A copper cap above a vacuum pump's top jet catches stray oil. Water must cool it, without any water joint inside the vacuum.

Datum: the pump's axis, at the height of two glands.
- Glands: 25 either side of the centre line, sealing on a 12.7 outside diameter. Their bores are 17 inside and 13 at the seal.
- Hose fittings grip the ends outside, 575 from the axis.
- The glands sit in a ring of 325.5 bore radius. Its underside is 22 below datum.
- Cap: flat top 38.4 below datum, flat to radius 93, with an M12 nut and a 24 washer at its centre.
- The cap is joined to this part first. Both then go in from inside the ring, ends outwards.
- 450 L/h at up to 4 bar; 60 a year.

One unbroken tube, in through one gland and out through the other, leaves no joint in the vacuum. Copper brazes to the cap and conducts well. I use 12.7 × 2, with an 8.7 bore, bent from a length under 1.5 m and nickel plated after brazing.

On the cap it forms a loop of 70 radius with a 30 mm straight at the back. The loop stays within 91.4 of the centre, on the flat, and leaves the nut free.

The legs drop 32 mm between 290 and 240 from the axis, so the tube's underside rests on the cap. The loop's top is then 25.7 below datum, under the ring. That matters in fitting: with the cap pushed 260 back, the loop slides beneath the ring and the ends lie at 315, inside the bore, ready to enter the glands. The straight legs are long enough for that stroke. Bends have a 30 radius, over twice the diameter.

The model, in FreeCAD:

```python
"""Cold tube."""

import math

import FreeCAD as App
import Part
from FreeCAD import Vector

SLEEVE_Y = 25
TUBE_D = 12.7
TUBE_T = 2
TUBE_END = 575
LOOP_R, LOOP_Y, LOOP_DROP, LOOP_BEND = 70, 15, 32, 30


def fillet_polyline(points, radius):
    """Edges through the points in order, with rounded corners."""
    edges = []
    start = points[0]
    for before, corner, after in zip(points, points[1:], points[2:]):
        u = (corner - before).normalize()
        v = (after - corner).normalize()
        half = u.getAngle(v) / 2
        trim = radius * math.tan(half)
        inward = (v - u).normalize()
        a = corner - u * trim
        m = corner + inward * (radius / math.cos(half) - radius)
        b = corner + v * trim
        edges.append(Part.makeLine(start, a))
        edges.append(Part.Arc(a, m, b).toShape())
        start = b
    edges.append(Part.makeLine(start, points[-1]))
    return edges


def loop_point(s, angle):
    a = math.radians(angle)
    return Vector(LOOP_R * math.cos(a), s * (LOOP_Y + LOOP_R * math.sin(a)), -LOOP_DROP)


def leg_points(s):
    end = loop_point(s, 45)
    x, y = end.x, end.y
    return [Vector(TUBE_END, s * SLEEVE_Y, 0), Vector(290, s * SLEEVE_Y, 0),
            Vector(240, s * SLEEVE_Y, -LOOP_DROP),
            Vector(x + s * y - SLEEVE_Y, s * SLEEVE_Y, -LOOP_DROP), end]


def cold_tube_path():
    low = Vector(-LOOP_R, -LOOP_Y, -LOOP_DROP)
    high = Vector(-LOOP_R, LOOP_Y, -LOOP_DROP)
    edges = fillet_polyline(leg_points(-1), LOOP_BEND)
    edges.append(Part.Arc(loop_point(-1, 45), loop_point(-1, 112.5), low).toShape())
    edges.append(Part.makeLine(low, high))
    edges.append(Part.Arc(high, loop_point(1, 112.5), loop_point(1, 45)).toShape())
    edges += fillet_polyline(leg_points(1)[::-1], LOOP_BEND)
    return Part.Wire(edges)


def sweep_circle(path, radius):
    circle = Part.makeCircle(radius, Vector(TUBE_END, -SLEEVE_Y, 0), Vector(-1, 0, 0))
    return path.makePipeShell([Part.Wire([circle])], True, False)


path = cold_tube_path()
d = TUBE_D
bore = TUBE_D - 2 * TUBE_T

result = sweep_circle(path, d / 2).cut(sweep_circle(path, bore / 2))
Part.show(result)
```
